- Carries the pivot of a finger lever that moves a tuning slide, and stops its stroke. One per horn, 1,500 a year.
- Datum: pivot axis, and a plane square to it just under the lever.
- The hub is 13.8 mm long and must not rock. The lever's plate lies next to the datum plane, 6 mm in radius round the pivot.
- At full squeeze the arm's leading edge lies on a straight line 6 mm from the pivot, and must stop there. One leg of the return spring needs a rest on the same line.
- Pivot screw: 5.8 mm head, 3 mm of M4 × 0.5, then a 3.25 mm pin, 16 mm long.
- Foot: a brass flange of 7.6 mm outside radius on a tube. The tube's axis is 11 mm below the datum plane, passes the pivot 4 mm away on the side opposite the arm, and lies at 63° to the stop line.
- Load: 25 N on the lever, up to 32.5 mm from the pivot.

A pin held at one end only would let the lever rock, so this is a fork. Its gap is 14 mm, which leaves the hub 0.2 mm of end play. Free-cutting brass C360 is milled from the solid, because ears, stop and foot must be true to one another.

The outer ear is 3 mm thick and takes the M4 thread. The inner block has a blind 3.3 mm hole, 2.8 mm deep, and the pin's tip reaches 2 mm into it. Both are 7.2 mm wide, which leaves 1.6 mm round the thread.

The web that joins them stands behind the line 6 mm from the pivot. Its flat face is both the arm's stop and the spring's rest. A 25 N push at the lever's tip gives 810 N mm, or 810 / 11.6 = 70 N at the far end of that face. Over the web's 23 mm² that is 3 MPa.

The foot is hollowed to 7.65 mm, with 0.05 mm for braze on the flange.

The part in FreeCAD (millimetres):

```python
"""Trigger bracket."""

from math import asin, degrees, radians, tan

import FreeCAD as App
import Part
from FreeCAD import Vector

GAP = 0.05
POINT = tan(radians(31))  # a 118 degree drill point
PITCH = 26
OUTER_D = 13.5  # the nearest stock tube
LEGS = 19.5
SLIDE_Y = 23.5
FLANGE_T = 0.8
PIVOT, ARM_L, ARM_ANGLE, SQUEEZE = (4 - PITCH - LEGS, 34.5, 70), 24, 172, 40  # PIVOT is the pivot's place in the horn
HUB_R = 6
EYE_R = 4
FORK_GAP, FORK_EAR, FORK_W, FORK_L, FORK_SKEW, FORK_BACK = 14, 3, 7.2, 10, 37, 6.8
STOP_ANGLE = ARM_ANGLE + SQUEEZE - degrees(asin((HUB_R - EYE_R) / ARM_L))  # the arm's edge at full squeeze
PIN_DEPTH = 2.8
SCREWS = {"trigger": dict(thread=4, bore=3.3)}


def drilled(d, mouth, bottom):
    """The room that a drill leaves, at full size down to bottom."""
    tip = d / 2 * POINT
    bore = Part.makeCylinder(d / 2, mouth - bottom, Vector(0, 0, bottom))
    return bore.fuse(Part.makeCone(0, d / 2, tip, Vector(0, 0, bottom - tip)))


screw = SCREWS["trigger"]

# X runs along the face that stops the arm and bears the spring's leg
r = FORK_W / 2
outline = Part.Wire([
    Part.LineSegment(Vector(0, -r, -FORK_BACK), Vector(FORK_L, -r, -FORK_BACK)).toShape(),
    Part.Arc(
        Vector(FORK_L, -r, -FORK_BACK), Vector(FORK_L + r, 0, -FORK_BACK), Vector(FORK_L, r, -FORK_BACK)
    ).toShape(),
    Part.LineSegment(Vector(FORK_L, r, -FORK_BACK), Vector(0, r, -FORK_BACK)).toShape(),
    Part.Arc(Vector(0, r, -FORK_BACK), Vector(-r, 0, -FORK_BACK), Vector(0, -r, -FORK_BACK)).toShape(),
])
bracket = Part.Face(outline).extrude(Vector(0, 0, FORK_BACK + FORK_GAP + FORK_EAR))
bracket.rotate(Vector(0, 0, 0), Vector(0, 0, 1), FORK_SKEW)
bracket = bracket.cut(Part.makeBox(40, 2 * HUB_R, FORK_GAP, Vector(-20, -HUB_R, 0)))
bracket = bracket.cut(drilled(screw["bore"], 1, -PIN_DEPTH))
bracket = bracket.cut(Part.makeCylinder(screw["thread"] / 2, 2 * FORK_GAP))

# The seat on the flange, round the axis of the slide's outer tube
seat = Part.makeCylinder(
    OUTER_D / 2 + GAP + FLANGE_T + GAP,
    60,
    Vector(PIVOT[0] + PITCH + LEGS, -30, SLIDE_Y - PIVOT[1]),
    Vector(0, 1, 0),
)
seat.rotate(Vector(0, 0, 0), Vector(0, 0, 1), -STOP_ANGLE)

result = bracket.cut(seat)
Part.show(result)
```
